The control electronics of a patrol robot, about 2 kg, share one box. This part is its base and carries everything inside; a separate cover closes its top and both sides.

Datum: the middle of the underside; x along the robot, y across, z up.

- Room: 200 x 200 mm, 140 mm high.
- Six rubber mounts, M4, at x = −55, 0, 55 and y = ±82 mm.
- Computer and router stand upright, each on two M4 screws from below at y = ±45 mm: x = −12 and x = 22 mm.
- Two circuit boards, 160 x 100 mm, stand across the ends, facing inward, with M3 fixings at y = ±75, z = 17 and 107 mm.
- Cover: four M3 screws from above at x = ±85, y = ±60, z = 130 mm.
- Leads up to 5 mm thick leave at all four corners, at y = ±90, from z = 18 to 116 mm, and must not touch metal. At each corner a rubber comb, 5 mm thick, holds them in place. It is bonded to the inside of the end wall, from 68 to 97 mm off the middle and from z = 8 to 126 mm.
- An 80 mm fan blows in from one side; the air leaves downward.
- 120 a year.

One bent sheet can hold all of this: a floor, two end walls for the boards, and lips for the cover's screws. It is 1.52 mm aluminium, 190 x 190 mm and 130 mm high. Both sides stay open, so every plug can be reached once the cover is off.

The lips turn inward by 16 mm. They are bent first and the walls after them. A board is brought in beside its lip and then moved back to the wall.

The end walls are cut away beyond y = 81.5 mm, from z = 12 to 122 mm, which leaves more than 3 mm between the leads and any edge. Holes of 4.2 mm in walls and lips take clinched M3 standoffs and nuts, since the sheet is too thin for threads.

Six slots of 120 x 6 mm in the floor open 4,270 mm². The fan's ring is about 3,570 mm², so the bare slots don't choke it. A dust mesh under them takes some of that area, so the flow is to be tested.

The model, in CadQuery:

```python
"""Box tray."""

import cadquery as cq

CLEAR = {2: 2.4, 3: 3.4, 4: 4.5, 5: 5.5, 6: 6.6, 8: 9}  # clearance holes
BIG_BOARD_HOLES = (150, 90)
BOARD_MIDDLE = 62
BOX_L = 190
BOX_W = 190
BOX_H = 130
BOX_T = 1.52
BOX_LIP = 16
BOX_MOUNTS = [(x, y) for x in (-55, 0, 55) for y in (-82, 82)]
BOX_SCREWS = [(x, y) for x in (-85, 85) for y in (-60, 60)]
BOX_VENTS, BOX_VENT_L = (-60, -50, -40, 40, 50, 60), 120
COMPUTER_X = -12
ROUTER_X = 22
UNIT_SCREWS = (-45, 45)
DOOR_Z = 67
COMB_NOTCH = (81.5, 110)

SIDES = (-1, 1)  # either way from the middle, along x or y
UNIT_POINTS = [(x, y) for x in (COMPUTER_X, ROUTER_X) for y in UNIT_SCREWS]

end = BOX_L / 2

# the bent sheet, open at both ends and between the lips
inside = (
    cq.Workplane(origin=(0, 0, BOX_T))
    .box(BOX_L - 2 * BOX_T, BOX_W, BOX_H - 2 * BOX_T, centered=(True, True, False))
    .edges("|Y")
    .fillet(1.6)
)
opening = cq.Workplane(origin=(0, 0, BOX_H / 2)).box(
    BOX_L - 2 * BOX_LIP, BOX_W, BOX_H, centered=(True, True, False)
)
tray = (
    cq.Workplane()
    .box(BOX_L, BOX_W, BOX_H, centered=(True, True, False))
    .edges("|Y")
    .fillet(1.6 + BOX_T)
    .cut(inside)
    .cut(opening)
)

# vents and mounting holes in the floor
vents = (
    cq.Workplane()
    .pushPoints([(x, 0) for x in BOX_VENTS])
    .slot2D(BOX_VENT_L, 6, 90)
    .extrude(BOX_T)
)
mounts = (
    cq.Workplane()
    .pushPoints(BOX_MOUNTS + UNIT_POINTS)
    .circle(CLEAR[4] / 2)
    .extrude(BOX_T)
)
tray = tray.cut(vents).cut(mounts)

# notches at the ends of both walls
notches = (
    cq.Workplane(origin=(0, 0, DOOR_Z))
    .pushPoints([(0, s * BOX_W / 2) for s in SIDES])
    .box(BOX_L, BOX_W - 2 * COMB_NOTCH[0], COMB_NOTCH[1])
    .edges("|X")
    .fillet(3)
)
tray = tray.cut(notches)

# clinch nuts and standoffs M3
lip_holes = (
    cq.Workplane(origin=(0, 0, BOX_H))
    .pushPoints(BOX_SCREWS)
    .circle(2.1)
    .extrude(-BOX_T)
)
board_holes = (
    cq.Workplane("YZ", origin=(0, 0, BOARD_MIDDLE))
    .rarray(*BIG_BOARD_HOLES, 2, 2)
    .circle(2.1)
    .extrude(end, both=True)
)
tray = tray.cut(lip_holes).cut(board_holes)

result = tray
```
